On a studio prompter, this part joins three things to the front edge of a 10 mm camera platform, 200 wide, from underneath. Take the part's middle and the platform's underside as datum. M6 screws come down through the platform at 30 and 85 either side of the middle, 16.5 behind its front edge. Two upright 15 mm rods, threaded M6 in their lower ends, stand 153 either side on the same line and hold a hood and glass of about 4 kg. A yoke 12 thick lies against the front, its rear face in line with the platform's edge, with M6 threads 52 either side and 11.5 down; it carries a 3.6 kg monitor whose weight acts 205 ahead of that face. It is indoor equipment, made 120 times a year.

The rods stand well outside the platform, so a single straight bar has to reach them: 356 long, 33 wide and 23 high, milled from flat 6061 bar.

Each rod goes 14 deep, the last 13 in a close 15.05 seat that holds it upright. The 9 mm left below takes a countersunk M6 that pulls the rod down from underneath. Around each seat is a shallow recess, 27 across and 1 deep.

Four M6 threads, 12 deep, take the platform's screws from above. The yoke's two screws pass right through the bar from behind in 6.6 holes at mid height. The monitor pulls with 35 N x 0.205 = 7.2 N m; with 11.5 to the bar's lower edge, that is about 315 N in each screw, small for M6.

All holes are made from plain faces, so the bar stays a rectangular block with R3 corners.

The model, in CadQuery:

```python
"""Cross bar. The origin is the middle of its underside; the platform's underside lies at z = 23, the front toward -X, and the length along Y."""

import cadquery as cq

PITCH = {3: 0.5, 4: 0.7, 5: 0.8, 6: 1.0, 8: 1.25, 12: 1.75}
CLEAR = {3: 3.4, 4: 4.5, 5: 5.5, 6: 6.6, 8: 9.0, 12: 12.5}
SUNK_HEAD = 2.24  # times the thread's diameter, ISO 10642
EDGE = 0.4  # lead-in on turned edges and milled seats
BAR_D, BAR_H, BAR_HALF = 33, 23, 178
BAR_SCREWS = (-85, -30, 30, 85)
YOKE_SCREW = 52
ROD_D = 15
ROD_Y = 153
ROD_SUNK = 14
ROD_RING = (27, 1)


def tapped(body, points, m, depth):
    """A blind thread; the core hole goes three pitches deeper."""
    return (
        body.faces(">Z").workplane(origin=(0, 0, 0))
        .pushPoints(points)
        .cboreHole(m - PITCH[m], m, depth, depth + 3 * PITCH[m])
    )


def lead_in(body, radius, z):
    """Chamfers the mouth of a round seat."""
    return (
        body.edges("%CIRCLE")
        .filter(lambda e: abs(e.radius() - radius) < 1e-3 and abs(e.Center().z - z) < 1e-3)
        .chamfer(EDGE)
    )


rods = [(0, -ROD_Y), (0, ROD_Y)]

bar = (
    cq.Workplane("XY")
    .box(BAR_D, 2 * BAR_HALF, BAR_H, centered=(True, True, False))
    .edges("|Z").fillet(3)
    .faces(">Z").workplane(origin=(0, 0, 0))
    .pushPoints(rods)
    .cboreHole(ROD_D + 0.05, *ROD_RING, depth=ROD_SUNK)
)
bar = lead_in(bar, ROD_D / 2 + 0.025, BAR_H - ROD_RING[1])
bar = (
    bar.faces("<Z").workplane(origin=(0, 0, 0))
    .pushPoints(rods)
    .cskHole(CLEAR[6], SUNK_HEAD * 6, 90)
)
bar = tapped(bar, [(0, y) for y in BAR_SCREWS], 6, 12)
bar = (
    bar.faces(">X").workplane(origin=(0, 0, BAR_H / 2))
    .pushPoints([(-YOKE_SCREW, 0), (YOKE_SCREW, 0)])
    .hole(CLEAR[6])
)

result = bar
```
